Current enters a plug-in 24 kV termination from the bushing below and leaves at a brass terminal on top. One straight part on the axis links the two. Zero is the tip of the bushing's cone, with heights counted upward.

- Bushing contact: sprung, takes a Ø7.9 h9 pin measured over any plating, with its end between -29 and -33. Nothing wider than the pin may go below 0.
- Terminal: flat underside at 160, tapped M10 × 1, 15.5 deep, countersunk to Ø10.6. The joint is soldered.
- Between them the part is bonded in silicone from 8 to 20, and in epoxy above; no sharp edges in the field.
- 250 A continuous; 6.25 kA for one second, starting at 90 °C.
- 4,000 a year, at low cost.

Copper ETP carries 250 A with little loss, and drawn Ø14 bar needs turning only at its ends. The rod keeps the bar's size: 154 mm², 1.6 A/mm².

Its lower shoulder stops at 1, clear of the cone. The pin is 33 mm long and so ends at -32. A 9 mm nose tapering to Ø5 opens the sprung contact gently. At 49 mm² the pin carries 5.1 A/mm²; a one-second fault from 90 °C takes it to about 210 °C, still below the melting point of its tin.

At the top, a 14 mm M10 × 1 spigot screws in until the rod's shoulder meets the terminal. A Ø8.6 relief lets the thread run out, so the shoulder closes fully. Outside the countersink some 57 mm² of soldered face remains, about as much again as the spigot's neck.

The rod's lower edge and the pin's root are rounded to R0.5.

CAD program (FreeCAD, mm):

```python
"""Conductor. Origin: the middle of the shoulder between rod and pin."""

import FreeCAD as App
import Part
from FreeCAD import Vector

BODY_H = 235
CONE_L = 48
SEAT_Z = 8
TIP_Z = SEAT_Z + CONE_L
COLLAR_L = 21
COLLAR_PROUD = 2
COLLAR_Z = BODY_H + COLLAR_PROUD - COLLAR_L
ROD_D, ROD_CHAMFER, ROD_EDGE_R = 14, 0.2, 0.5
SOCKET_H = TIP_Z + 1  # the rod's shoulder stays clear of the cone's tip
ROD_L = COLLAR_Z - SOCKET_H
PIN_D, PIN_L, PIN_ROOT_R = 7.9, 33, 0.5  # contact pin of interface A, measured over its tin
NOSE_D, NOSE_L, NOSE_R = 5, 9, 1
SPIGOT_D = 10
SPIGOT_L = 14
SPIGOT_CHAMFER = 0.7
RELIEF_D, RELIEF_W = 8.6, 2


def corners(solid, *points):
    """The solid's round edges through these points (radius, z) of the section."""
    return [e for r, z in points for e in solid.Edges
            if isinstance(e.Curve, Part.Circle)
            and abs(e.Curve.Radius - r) < 1e-4 and abs(e.Curve.Center.z - z) < 1e-4]


nose, root = (NOSE_D / 2, -PIN_L), (PIN_D / 2, 0)
shoulder, top, tip = (ROD_D / 2, 0), (ROD_D / 2, ROD_L), (SPIGOT_D / 2, ROD_L + SPIGOT_L)
relief = [(RELIEF_D / 2, ROD_L), (RELIEF_D / 2, ROD_L + RELIEF_W), (SPIGOT_D / 2, ROD_L + RELIEF_W)]
points = [(0, -PIN_L), nose, (PIN_D / 2, NOSE_L - PIN_L), root, shoulder, top, *relief, tip,
          (0, ROD_L + SPIGOT_L), (0, -PIN_L)]
section = Part.Face(Part.makePolygon([Vector(x, 0, z) for x, z in points]))
conductor = section.revolve(Vector(0, 0, 0), Vector(0, 0, 1), 360)
conductor = conductor.makeFillet(NOSE_R, corners(conductor, nose))
conductor = conductor.makeFillet(PIN_ROOT_R, corners(conductor, root))
conductor = conductor.makeFillet(ROD_EDGE_R, corners(conductor, shoulder))
conductor = conductor.makeChamfer(ROD_CHAMFER, corners(conductor, top))
conductor = conductor.makeChamfer(SPIGOT_CHAMFER, corners(conductor, tip))

result = conductor
Part.show(result)
```
